Behind a boat's ducted propeller, the jet leaves through the open end of a sheet-metal trough. Close that end so that no finger reaches the blades.

- Trough, measured outside from the middle of its bottom: 101 mm wide at the bottom, 150 mm at a height of 103 mm, then upright to 118 mm. It is 1.2 mm stainless steel, open at the top.
- The blades turn 44 mm ahead of this end. ISO 13857 applies.
- Bits up to 6.5 mm come in through the trough's sides and must get out again.
- The duct's bore is 48 cm². The openings should exceed that by half.
- The jet carries up to 51 N.
- It stays under sea water all season and is never removed from the trough.
- 120 a year.

A flat plate of 1.2 mm stainless 316, laser-cut, is enough. It matches the trough's metal and thickness, so the two can be welded and passivated together.

The outline follows the trough's outside, 118 mm high.

The holes are 8 mm squares. They pass the 6.5 mm bits that the sides admit, and at that size the standard asks 15 mm to the blades, where 44 mm is available. Squares leave more open area than round holes of that width. With 1.5 mm bars, 125 holes open 79 cm², about 1.6 times the duct. Their corners have a 1 mm radius.

The bars block about 30% of the jet, so some 15 N lands on them. A bar 130 mm long across the jet's middle that carried its share alone, 2.4 N over the jet's 78 mm, would see about 150 MPa, against a yield near 205. A plain band of about 11 mm stiffens the top edge, which nothing supports.

CAD program (FreeCAD, mm):

```python
"""Guard grille. A mesh of square holes across the guard's aft end, drawn flat with y up."""

import FreeCAD as App
import Part
from FreeCAD import Vector

CHINE_Z = 103
STEP_Z = 120
KEEL_HALF = 50
GASKET_SET = 1.25
MOUNT_HALF = 74
MOUNT_Z = STEP_Z - GASKET_SET
GUARD_T = 1.2
GRILLE_BAR, GRILLE_HOLE = 1.5, 8  # ISO 13857 asks 15 behind a square of 8, and the blades are 44 off


def grille_half(z):
    return KEEL_HALF + (MOUNT_HALF + GUARD_T / 2 - KEEL_HALF) * z / CHINE_Z


top, pitch, rim = MOUNT_Z - 0.5, GRILLE_BAR + GRILLE_HOLE, 2 * GRILLE_BAR
edge = [(grille_half(min(z, CHINE_Z)) + GUARD_T / 2, z) for z in (0, CHINE_Z, top)]
corners = [Vector(x, z, 0) for x, z in edge + [(-x, z) for x, z in edge[::-1]]]
grille = Part.Face(Part.makePolygon(corners + corners[:1])).extrude(Vector(0, 0, GUARD_T))

# Round the top and bottom corners, but not those at the chine
grille = grille.makeFillet(2, [
    e for e in grille.Edges
    if e.BoundBox.ZLength > GUARD_T / 2 and abs(e.CenterOfMass.y - CHINE_Z) > 1
])

# One square hole, centred on the origin and longer than the guard is thick
hole = Part.makeBox(GRILLE_HOLE, GRILLE_HOLE, 3 * GUARD_T,
                    Vector(-GRILLE_HOLE / 2, -GRILLE_HOLE / 2, -GUARD_T))
hole = hole.makeFillet(1, [e for e in hole.Edges if e.BoundBox.ZLength > GUARD_T])

holes = []
for row in range(int((top - 2 * rim) / pitch)):
    foot = rim + GRILLE_BAR + row * pitch
    side = int((grille_half(foot) - rim) / pitch - 0.5)  # holes on each side of the middle one
    for column in range(-side, side + 1):
        holes.append(hole.translated(Vector(column * pitch, foot + GRILLE_HOLE / 2, 0)))

result = grille.cut(holes)
Part.show(result)
```
